To lift a 120 kg cleaning robot's front over a sill, a person treads on this part at the rear, with up to 1,000 N at its tip; it also keeps the 25 kg battery from sliding back, and must come off to let the battery out. Measured from the battery's rear face, the chassis centre line and the chassis's upper face, two M8 weld nuts lie 16 mm behind and 28 mm either side, and the rear cover's outer face is 78 mm behind, with an opening 112 mm wide and 46 mm high centred 58 mm up. A charging dock's face comes to 118 mm behind; 1,000 a year.

Both jobs sit on one line from the battery to the outside, so one bent strip can do them. It is 5 mm S235, 94 mm wide, with two bends: a foot on the chassis, a short riser and a tread through the cover's opening.

The foot begins 1 mm behind the battery and blocks it. Two M8 screws hold it, and with them out the way is clear. The tread ends 100 mm behind the battery, 22 mm outside the cover and 18 mm short of the dock.

The foot's bend is the weak section. It is 57.5 mm from the tip, so 1,000 N gives 57.5 N m on 94 × 5² / 6 = 392 mm³, or 147 MPa against 235. In 4 mm steel it would reach about 230, with nothing in hand. The tip's corners are rounded to 8 mm for shins, and the piece is powder-coated.

The part in FreeCAD (millimetres):

```python
"""Foot step. The tread for tilting the robot back over a sill. Its foot is the battery's rear stop: unbolted, it lets the battery slide out.

Drawn at its place in the robot: x = 0 is the chassis centre line, y points to the rear with the battery's rear face at y = 100, and the chassis's upper face is z = 214."""

import FreeCAD as App
import Part
from FreeCAD import Vector

SIDES = (1, -1)
CLEAR = {3: 3.4, 4: 4.5, 5: 5.5, 6: 6.6, 8: 9}  # ISO 273 medium
STEP = 10  # the rear cover's outer face, at the opening, is so far behind BACK_Y
BACK_Y = 168
FOOT_Z = 272
FOOT_SIZE = (112, 46)
CHASSIS_Z = 214
TREAD = 5
BATTERY_SIZE = (310, 260, 220)
BATTERY_Y = -30

STEP_SCREWS = [Vector(s * 28, 116, CHASSIS_Z + TREAD) for s in SIDES]


def holes(places, d, depth=12):
    """Holes under screw seats."""
    return [Part.makeCylinder(d / 2, depth + 1, p - Vector(0, 0, depth)) for p in places]


def edges_at(shape, places):
    """The edges with their centres at these places."""
    return [e for e in shape.Edges if any(e.CenterOfMass.distanceToPoint(p) < 0.01 for p in places)]


foot, tread, tip, half = CHASSIS_Z + TREAD / 2, FOOT_Z - FOOT_SIZE[1] / 2 + 6, BACK_Y + STEP + 22, FOOT_SIZE[0] / 2 - 9
front = BATTERY_Y + BATTERY_SIZE[1] / 2 + 1
riser = 150
t = TREAD / 2

# The section of the sheet, TREAD thick, along its middle line
section = [
    (front, foot - t),
    (riser + t, foot - t),
    (riser + t, tread - t),
    (tip, tread - t),
    (tip, tread + t),
    (riser - t, tread + t),
    (riser - t, foot + t),
    (front, foot + t),
]
points = [Vector(-half, y, z) for y, z in section]
part = Part.Face(Part.makePolygon(points + points[:1])).extrude(Vector(2 * half, 0, 0))

# Bends with an inside radius of TREAD
inside = [Vector(0, riser - t, foot + t), Vector(0, riser + t, tread - t)]
outside = [Vector(0, riser + t, foot - t), Vector(0, riser - t, tread + t)]
part = part.makeFillet(TREAD, edges_at(part, inside))
part = part.makeFillet(2 * TREAD, edges_at(part, outside))

# Rear corners of the tread
part = part.makeFillet(8, edges_at(part, [Vector(s * half, tip, tread) for s in SIDES]))

part = part.cut(holes(STEP_SCREWS, CLEAR[8]))

result = part
Part.show(result)
```
